On a telescopic music stand, this part sits on the top end of an 18 mm tube and clamps a 15 mm tube that slides in it. Both are steel with 0.06 mm of powder coat. Heights are from the outer tube's end: there is room from 30 mm below to 40 mm above. The outer tube has a 5 mm hole in its wall, 5 mm down, on the side away from the screw. The clamp is an M6 thumb screw, a thin nut (10 mm across flats, 3 mm high) and a pressure pad 11.5 mm wide, 14 mm high and 3.7 mm thick, with two lips that hang it on the nut; nut and pad must stay in when the screw is removed. It must hold 30 N along the tube at 0.5 N m and take 1.5 N m. Guide sleeves of 16.4 mm outside diameter on the inner tube must stop against it. Yearly need: 60,000.

The socket and the pockets for nut and pad open downward, so one moulding in PA6-GF30 does it, with side cores for the screw hole and the barb's window. Only the beads under the nut are undercut, by 0.25 mm each: the core is stripped past them, and trial mouldings must show that they survive it.

The socket is 15 mm deep with a wall of about 3 mm. Four V-shaped ribs grip the tube; their 0.2 mm crests crush, so the coat's thickness doesn't overload the wall. A 0.6 mm barb on a thin tongue snaps into the tube's hole.

The screw sits 7.5 mm above the tube's end. At 1.5 N m it pulls the nut outward with 1,250 N, so the wall in front of the nut is 4.8 mm thick: about 8 MPa in shear round the nut. Bending there is higher and has to be tested. Two ribs with small beads snap under the nut.

Opposite the screw, two lands cradle the inner tube so that it isn't pressed oval. The bore is narrowest at its foot, 15.4 mm, and catches the sleeves by 0.5 mm.

The model, in FreeCAD:

```python
"""Lower collar. The origin is on the tubes' axis at the screw's height, 7.5 mm above the outer tube's end; the screw is on the +X side."""

import FreeCAD as App
import Part
from FreeCAD import Vector
from math import asin, cos, degrees, radians, sin, tan

DRAFT = 0.6
COAT = 0.08  # allowed on each face for 60 microns of powder
PLAY, GUIDE_PLAY = 0.5, 0.4  # on the diameter of sockets and of guides, with room for the coat
RIB_TIGHT = 0.02
SNAP_PLAY = 0.3  # round a barb in its hole
LOWER_D, MIDDLE_D, TOP_D = 18, 15, 12
COLLAR_H, COLLAR_TOP, COLLAR_WALL, COLLAR_SOCKET = 32, 9.5, 3, 15
RIB_TURNS, RIB_CREST, RIB_LEAD, RIB_BACK = (60, 140, 220, 300), 0.2, 1.5, 4  # crush ribs of the sockets, which end short of the mouth
LAND_TURNS, LAND_W, LAND_BACK = (135, 225), 0.4, 0.08  # the seat on which a pad presses its tube; width in diameters
BARB, BARB_DOWN, BARB_HOLE = 0.6, 5, 5  # locks a collar on its tube
WINDOW_W, WINDOW_H, TONGUE_OUT = 7, 12.5, 1.45
BLOCK_W, BLOCK_OUT = 18, 12
PAD_W = {LOWER_D: 11.5, MIDDLE_D: 11.5, TOP_D: 9.5}
PAD_H = 14
NUT_OUT, NUT_RIB_R, NUT_CATCH = 4.2, 0.8, 0.25  # two ribs hold each nut, and their beads snap under it
SCREW_HOLE = 6.6
HEX_AF = 10
NUT_H = 3
COLLAR_FOOT = COLLAR_H - COLLAR_TOP
COLLAR_SEAT = COLLAR_FOOT - COLLAR_SOCKET  # end of the outer tube, under the screw's axis

Z = Vector(0, 0, 1)


def rectangle(x, length, width, z):
    """Closed wire at height z, centred on (x, 0)."""
    a, b = length / 2, width / 2
    return Part.makePolygon(
        [Vector(x - a, -b, z), Vector(x + a, -b, z), Vector(x + a, b, z), Vector(x - a, b, z), Vector(x - a, -b, z)]
    )


def outline(corners, z):
    """Closed wire at height z through arcs (x, y, radius, start angle, end angle), with lines where they don't meet."""
    arcs = [
        Part.Arc(*[Vector(x + r * cos(radians(a)), y + r * sin(radians(a)), z) for a in (start, (start + end) / 2, end)])
        for x, y, r, start, end in corners
    ]
    edges = []
    for arc, following in zip(arcs, arcs[1:] + arcs[:1]):
        edges.append(arc.toShape())
        if arc.EndPoint.distanceToPoint(following.StartPoint) > 1e-6:
            edges.append(Part.LineSegment(arc.EndPoint, following.StartPoint).toShape())
    return Part.Wire(edges)


def crush_rib(length):
    """A V whose narrow crest, on the z axis, yields before the socket's wall does; its lower end is a ramp."""
    crest, root = RIB_CREST / 2, RIB_CREST / 2 + PLAY
    sections = [
        Part.makePolygon(
            [
                Vector(out, -crest, z),
                Vector(out + PLAY, -root, z),
                Vector(out + PLAY, root, z),
                Vector(out, crest, z),
                Vector(out, -crest, z),
            ]
        )
        for out, z in ((0, 0), (0, -length), (PLAY, -length - RIB_LEAD))
    ]
    return Part.makeLoft(sections, True, True)


def socket(d, depth):
    """Room under z = 0 for a tube's end, which only the straight crush ribs touch."""
    r = (d + PLAY) / 2
    room = Part.makeCone(r + depth * tan(radians(DRAFT)), r, depth, Vector(0, 0, -depth), Z)
    rib = crush_rib(depth - RIB_BACK).translated(Vector((d - RIB_TIGHT) / 2, 0, 0))
    for turn in RIB_TURNS:
        room = room.cut(rib.rotated(Vector(0, 0, 0), Z, turn))
    lead = Part.makeCone(d / 2 + PLAY + 0.1, d / 2 - RIB_TIGHT, RIB_LEAD, Vector(0, 0, -depth), Z)
    return room.fuse(lead)


def spool(r):
    """Round core with its waist at z = 0, widening by the draft both up and down."""
    end = r + COLLAR_FOOT * tan(radians(DRAFT))
    lower = Part.makeCone(end, r, COLLAR_FOOT, Vector(0, 0, -COLLAR_FOOT), Z)
    upper = Part.makeCone(r, end, COLLAR_FOOT)
    return lower.fuse(upper)


def guide(d, waist=0):
    """Bore for a sliding tube, narrowest at waist. Two lands cradle the tube against the pad, so that it isn't pressed oval."""
    room = spool((d + GUIDE_PLAY) / 2).translated(Vector(0, 0, waist))
    core = spool(d / 2 + COAT).translated(Vector(-LAND_BACK, 0, 0))
    narrowing = 2 * COLLAR_FOOT * tan(radians(DRAFT))
    land = Part.makeLoft(
        [
            rectangle(d / 2, d / 4 - less, LAND_W * d - less, z)
            for less, z in ((narrowing, -COLLAR_FOOT), (0, 0), (narrowing, COLLAR_FOOT))
        ],
        True,
        True,
    )
    for turn in LAND_TURNS:
        room = room.cut(land.rotated(Vector(0, 0, 0), Z, turn).cut(core))
    return room


def nut_rib(top):
    """Lies on a flat of the nut; below the flat come the bead and its lead-in."""
    end, bead = -HEX_AF / 2 * tan(radians(30)), NUT_RIB_R + NUT_CATCH
    profile = Part.makePolygon(
        [
            Vector(0, 0, end - 5),
            Vector(bead, 0, end - 1),
            Vector(bead, 0, end - 0.4),
            Vector(NUT_RIB_R, 0, end),
            Vector(NUT_RIB_R + (top - end) * tan(radians(DRAFT)), 0, top),
            Vector(0, 0, top),
            Vector(0, 0, end - 5),
        ]
    )
    return Part.Face(profile).revolve(Vector(0, 0, 0), Z, 360)


def clamp_room(d, depth):
    """Pockets for pad and nut, open downward, and the screw's hole; d is the clamped tube."""
    roof = PAD_H / 2 + 0.2
    height = roof + depth
    spread = height * tan(radians(DRAFT))  # of each wall, from the roof down to the mouth
    pad = Part.makeLoft(
        [
            rectangle((d / 2 + NUT_OUT) / 2, d / 2 + NUT_OUT + 2 * more, PAD_W[d] + 0.3 + 2 * more, z)
            for more, z in ((spread, -depth), (0, roof))
        ],
        True,
        True,
    )
    x = d / 2 + NUT_OUT + (NUT_H - 1) / 2
    dx, dy = (NUT_H + 1) / 2 - 0.6, (HEX_AF + 0.4) / 2 - 0.6
    nut = Part.makeLoft(
        [
            outline(
                [
                    (x + dx, dy, r, 0, 90),
                    (x - dx, dy, r, 90, 180),
                    (x - dx, -dy, r, 180, 270),
                    (x + dx, -dy, r, 270, 360),
                ],
                z,
            )
            for r, z in ((0.6 + spread, -depth), (0.6, roof))
        ],
        True,
        True,
    )
    room = pad.fuse(nut)
    for side in (-1, 1):
        room = room.cut(nut_rib(roof).translated(Vector(d / 2 + NUT_OUT + NUT_H / 2, side * (HEX_AF / 2 + NUT_RIB_R), 0)))
    return room.fuse(Part.makeCylinder(SCREW_HOLE / 2, d + BLOCK_OUT, Vector(0, 0, 0), Vector(1, 0, 0)))


def window(d):
    """Opening in the back of a collar's socket that leaves the barb on a thin, upright tongue."""
    face, width = BARB + 0.1 - d / 2, BARB_HOLE - 2 * SNAP_PLAY
    r, z = width / 2, -COLLAR_SEAT - BARB_DOWN
    tip = Part.Arc(Vector(face, -r, z), Vector(face, 0, z + r), Vector(face, r, z)).toShape()
    sides = Part.makePolygon(
        [Vector(face, r, z), Vector(face, r, -COLLAR_FOOT), Vector(face, -r, -COLLAR_FOOT), Vector(face, -r, z)]
    )
    tongue = Part.Face(Part.Wire([tip] + sides.Edges)).extrude(Vector(-BARB - 0.1 - TONGUE_OUT, 0, 0))
    opening = Part.makeBox(
        2 * d, WINDOW_W, WINDOW_H, Vector(face - 2 * d, -WINDOW_W / 2, -COLLAR_SEAT - WINDOW_H)
    )
    return opening.cut(tongue)


inner = MIDDLE_D
outer = LOWER_D

hole = -COLLAR_SEAT - BARB_DOWN
block = inner / 2 + BLOCK_OUT + 0.3
barrel = outer / 2 + COLLAR_WALL + 0.3
corner = 1.5
corner_x, corner_y = block - corner, BLOCK_W / 2 - corner
neck_y = BLOCK_W / 2 + corner  # centre of the hollow fillet between barrel and block
neck = asin(neck_y / (barrel + corner))
neck_x = (barrel + corner) * cos(neck)
turn = degrees(neck)
sections = [
    outline(
        [
            (corner_x, corner_y, corner - inset, 0, 90),
            (neck_x, neck_y, corner + inset, 270, 180 + turn),
            (0, 0, barrel - inset, turn, 360 - turn),
            (neck_x, -neck_y, corner + inset, 180 - turn, 90),
            (corner_x, -corner_y, corner - inset, 270, 360),
        ],
        z,
    )
    for inset, z in ((0, -COLLAR_FOOT), (COLLAR_H * tan(radians(DRAFT)), COLLAR_TOP))
]
piece = Part.makeLoft(sections, True, True)
top = max(piece.Faces, key=lambda f: f.CenterOfMass.z)
piece = piece.makeFillet(0.8, top.Edges)
piece = (
    piece.cut(socket(outer, COLLAR_SOCKET).translated(Vector(0, 0, -COLLAR_SEAT)))
    .cut(guide(inner, -COLLAR_SEAT))
    .cut(clamp_room(inner, COLLAR_FOOT))
)
barb = Part.Face(  # with its lead-in
    Part.makePolygon(
        [
            Vector(-outer / 2 + x, -BARB_HOLE / 2, hole + z)
            for x, z in ((-1, -4.4), (BARB, 1.4), (BARB, BARB_HOLE / 2), (-1, BARB_HOLE / 2), (-1, -4.4))
        ]
    )
).extrude(Vector(0, BARB_HOLE, 0))

result = piece.fuse(barb).cut(window(outer)).removeSplitter()
Part.show(result)
```
